A paper dispenser stands beside a coffee robot on a single pillar. The pillar's foot rests on an 8 mm floor in an aluminium tray and can be fixed only from below; a 16 mm hole on the axis brings up the dispenser's 4 mm lead. The dispenser rests 215 above the foot. It has a 30.1 bore 48.5 deep, a 3 mm dowel hole 19 from the axis, and a groove, 6 wide and from 215 to 223 up, that takes the lead away from the bore, opposite the dowel. A cap on top clamps it with an M8 screw. Customers may push its lid, 520 above the foot, with 100 N. It is wiped daily with wet cloths. 100 a year.

The lead has to run inside, and the foot needs screws round it; those two set the diameter. A 20 mm bore, 3.5 of wall, an M6 thread and 3 of wall outside make 45 mm. Three M6 on a 33 circle hold the foot. The push of 100 N at 520 mm gives 52 N m: about 6 MPa in the pillar, under 20 in the bored part of its spigot, and just over 1 kN in the worst screw.

I turn it from 6061 bar against the tailstock, as it is 263 long, then drill, tap and anodise it.

At 215 the pillar steps down to a 30 mm spigot, and the dispenser sits on the shoulder. The spigot is 48 long, 0.5 shorter than the dispenser's bore, so the cap presses on the dispenser and not on the pillar. A dowel in the shoulder stops it turning. The bore ends at 225, just above a 6 mm side port for the lead, and leaves solid metal under the M8 thread.

The part in CadQuery (millimetres):

```python
"""Column."""

import math
import cadquery as cq

PITCH = {2.5: 0.45, 3: 0.5, 4: 0.7, 5: 0.8, 6: 1, 8: 1.25, 12: 1.75, 20: 1.5}
TAP_DRILL = {2.5: 2.05, 3: 2.5, 4: 3.3, 5: 4.2, 6: 5, 8: 6.8, 12: 10.2}
LEAD = 0.5  # chamfer on the outer edges of the foot and the shoulder
PRESS = 0.02  # a dowel's hole is reamed this much under size


def polar(radius, angle):
    return radius * math.cos(math.radians(angle)), radius * math.sin(math.radians(angle))


def circle_of(diameter, count, start=0):
    return [polar(diameter / 2, start + 360 * k / count) for k in range(count)]


TRAY_T = 8
MAGAZINE_Z = 215
COLUMN_D = 45
MAGAZINE_SKIRT = 8
COLUMN_BORE, COLUMN_BOLTS, COLUMN_DOWEL, LEAD_GROOVE = 20, circle_of(33, 3), (19, 0), (6, 8)
UNDERSIDE = cq.Plane(origin=(0, 0, 0), xDir=(1, 0, 0), normal=(0, 0, -1))


def drill(body, points, d, depth, face):
    """Plain holes from a face, which looks along its own +Z."""
    return body.copyWorkplane(cq.Workplane(face)).pushPoints(points).hole(d, depth)


def tap(body, points, d, depth, face):
    """Blind threads, with the tap drill three pitches deeper."""
    body = drill(body, points, d, depth, face)
    return drill(body, points, TAP_DRILL[d], depth + 3 * PITCH[d], face)


COLUMN_H, COLUMN_SPIGOT = MAGAZINE_Z + MAGAZINE_SKIRT - TRAY_T, (30, 48)
COLUMN_PORT = cq.Plane(
    origin=(-COLUMN_SPIGOT[0] / 2, 0, COLUMN_H + LEAD_GROOVE[1] - LEAD_GROOVE[0] / 2),
    xDir=(0, 0, 1),
    normal=(-1, 0, 0),
)


def column_section():
    r, (d, high) = COLUMN_D / 2, COLUMN_SPIGOT
    top = COLUMN_H + high
    return (
        cq.Workplane("XZ")
        .polyline([
            (0, 0),
            (r - LEAD, 0),
            (r, LEAD),
            (r, COLUMN_H - LEAD),
            (r - LEAD, COLUMN_H),
            (d / 2, COLUMN_H),
            (d / 2, top - 1),
            (d / 2 - 1, top),
            (0, top),
        ])
        .close()
    )


def make_column():
    shoulder = cq.Plane.named("XY", origin=(0, 0, COLUMN_H))
    top = cq.Plane.named("XY", origin=(0, 0, COLUMN_H + COLUMN_SPIGOT[1]))

    column = column_section().revolve(360, (0, 0), (0, 1))
    column = tap(column, [(0, 0)], 8, 18, top)
    column = tap(column, COLUMN_BOLTS, 6, 14, UNDERSIDE)
    column = drill(column, [COLUMN_DOWEL], 3 - PRESS, 7, shoulder)
    column = drill(column, [(0, 0)], COLUMN_BORE, COLUMN_H + 10, UNDERSIDE)  # for the dispenser's lead
    return drill(column, [(0, 0)], LEAD_GROOVE[0], 8, COLUMN_PORT)


result = make_column()
```
